This is the barrel, bowl and spout of a hand pump. Heights are from its foot, which stands 101.4 mm above the counter.
- Foot: fits over an 89 mm spigot that reaches 1.6 mm up inside it, and squeezes a 4 mm leather disc on the spigot to 3.4 mm.
- Two 3/8 inch bolts, 60 mm left and right, 31.75 mm long under the head, with 2 mm washers. At least 12 mm must enter the base, 1.4 mm below the foot. Pull: 0.8 kN each.
- A leather cup runs in a 76.2 mm bore, between 24 and 130 mm up, and is fitted from above.
- Rim: top at 237 mm, inside a cap of 144 mm bore. The cap turns on it and is held down by a 6.35 mm dog point, 10 mm below the top, against 640 N.
- Pours 0.38 litres a stroke into a vessel 200 mm across and tall, which stands on the counter 89 mm or more from the axis.
- Suction 0.75 bar; outdoors; 4,000 a year.

Barrel, bowl and spout are one grey iron casting, so there is no joint to leak. The sand mould parts through the spout, and one core forms the inside. The lugs' bolt slots are open outwards and draw with the pattern, so they need no drilling. At 14.5 mm high, the lugs leave almost 14 mm of bolt in the base.

The barrel's wall is 6.4 mm after boring. The bore ends at 138 mm, 8 mm above the cup's highest point, and opens by 2 mm all round above that, to lead the cup in.

The spout's lip is 189 mm from the axis, which suits a vessel of 100 mm radius standing from 89 mm out. Its underside is about 235 mm above the counter. The floor falls by 1.5°, so it empties.

The rim is turned to 143 mm, which gives the cap 1 mm of play. It is 8.5 mm thick there, so a groove 3.5 mm deep for the dog point still leaves 5 mm.

The model, in build123d:

```python
"""Body."""

from math import radians, tan
from build123d import *

INCH = 25.4
ON_FLOOR = (Align.CENTER, Align.CENTER, Align.MIN)
WALL = 4.5
BOLT_X = 60
SPIGOT_D = 89
COLLAR_R, BARREL_R, BARREL_H = 47.8, 44.5, 136
RIM_R, RIM_Z, BODY_H = 71.5, 218, 237
LEAD_IN = 1.5  # chamfers on the rim and in the cap
BOWL = [(0, 0), (50, 0), (COLLAR_R, 13), (COLLAR_R, 20, 6), (BARREL_R, 24, 4), (BARREL_R, BARREL_H, 2),
        (50.5, 140, 9), (57.5, 194, 50), (RIM_R, 214.5, 6), (RIM_R, BODY_H - LEAD_IN), (RIM_R - LEAD_IN, BODY_H), (0, BODY_H)]
LUG_X, LUG_W, LUG_TIP, LUG_H, LUG_SLOT = 70, 35, 27, 14.5, 11
BORE, BORE_H = 3 * INCH, 138
RECESS_D, RECESS_H = SPIGOT_D + 0.4, 5  # holds the flap and centres on the base
BOWL_INSIDE = [(BORE / 2 + 2, BORE_H + 5.5), (46, 144, 3), (52.5, 195, 50), (63, 212, 8), (63, BODY_H)]  # the rim bears the set screw
GROOVE_Z, GROOVE_W, GROOVE_R = 227, 6.7, 68  # takes the set screw's dog point, which holds the cap down
SPOUT_W, SPOUT_BELLY, SPOUT_Y, SPOUT_FALL = 60, 23, 189, 1.5
SPOUT_SIDE = [(0, 130), (SPOUT_Y + 1, 130), (SPOUT_Y - 11, 196, 38), (106, 202, 40), (80, 215, 15), (0, 217)]


def outline(corners):
    """A face through corners (u, v) or (u, v, fillet radius)."""
    with BuildSketch() as sketch:
        Polygon(*(c[:2] for c in corners), align=None)
        for u, v, radius in (c for c in corners if len(c) == 3):
            fillet(sketch.vertices().sort_by_distance((u, v, 0))[0], radius)
    face = sketch.face()
    return face if face.normal_at().Z > 0 else -face


def turned(corners):
    """The outline revolved about z."""
    return Solid.revolve(Plane.YZ * outline(corners), 360, Axis.Z)


def drafted(face, width, draft=2):
    """A face of the y-z plane, drawn out to both sides with draft."""
    with BuildPart() as block:
        extrude(Plane.YZ * face, width / 2, dir=(1, 0, 0), taper=draft)
        mirror(about=Plane.YZ)
    return block.part


def trough(wall, side):
    """The spout's section, so far inside its skin, drawn out along its fall and trimmed to a side view."""
    fall = tan(radians(SPOUT_FALL))
    with BuildPart() as spout:
        with BuildSketch(Plane.XZ), Locations((0, BARREL_H + SPOUT_BELLY + 1 + BARREL_R * fall)):
            Ellipse(SPOUT_W / 2 - wall, SPOUT_BELLY - wall)
            Rectangle(SPOUT_W - 2 * wall, 80, align=(Align.CENTER, Align.MIN))
        extrude(amount=SPOUT_Y + 40, dir=(0, 1, -fall))
        add(drafted(outline(side), SPOUT_W + 2), mode=Mode.INTERSECT)
        if not wall:
            fillet(spout.edges(Select.NEW).filter_by_position(Axis.Y, 1, SPOUT_Y + 1), 2.5)
    return spout.part


def spout_channel():
    return trough(WALL, [(0, BARREL_H), (SPOUT_Y + 25, BARREL_H), (SPOUT_Y + 25, RIM_Z + 1), (0, RIM_Z + 1)])


def lug_outline():
    """The two slotted lugs, seen from above."""
    with BuildSketch() as lugs:
        add(outline([(40, -LUG_W / 2), (LUG_X, -LUG_TIP / 2, 5), (LUG_X, -LUG_SLOT / 2 - 0.5, 1.5), (BOLT_X - 6, -LUG_SLOT / 2, 5),
                     (BOLT_X - 6, LUG_SLOT / 2, 5), (LUG_X, LUG_SLOT / 2 + 0.5, 1.5), (LUG_X, LUG_TIP / 2, 5), (40, LUG_W / 2)]))
        mirror(about=Plane.YZ)
    return lugs.sketch


def body_outside():
    """Barrel, bowl, spout and lugs before they are cored out."""
    with BuildPart() as body:
        add(turned(BOWL))
        add(trough(0, SPOUT_SIDE))
        fillet(body.edges(Select.NEW), 2)
        extrude(lug_outline(), LUG_H, dir=(0, 0, 1))
        fillet(body.edges(Select.NEW).filter_by_position(Axis.Z, 0.1, LUG_H - 0.1), 5)
    return body.part


with BuildPart() as body:
    add(body_outside())
    add(turned([(0, 0), (BORE / 2, 0), (BORE / 2, BORE_H), *BOWL_INSIDE, (0, BODY_H)]), mode=Mode.SUBTRACT)
    add(spout_channel(), mode=Mode.SUBTRACT)
    Cylinder(RECESS_D / 2, RECESS_H, align=ON_FLOOR, mode=Mode.SUBTRACT)
    with BuildSketch(Plane.XY.offset(GROOVE_Z)):
        Circle(RIM_R + 1)
        Circle(GROOVE_R, mode=Mode.SUBTRACT)
    extrude(amount=GROOVE_W / 2, both=True, mode=Mode.SUBTRACT)

result = body.part
```
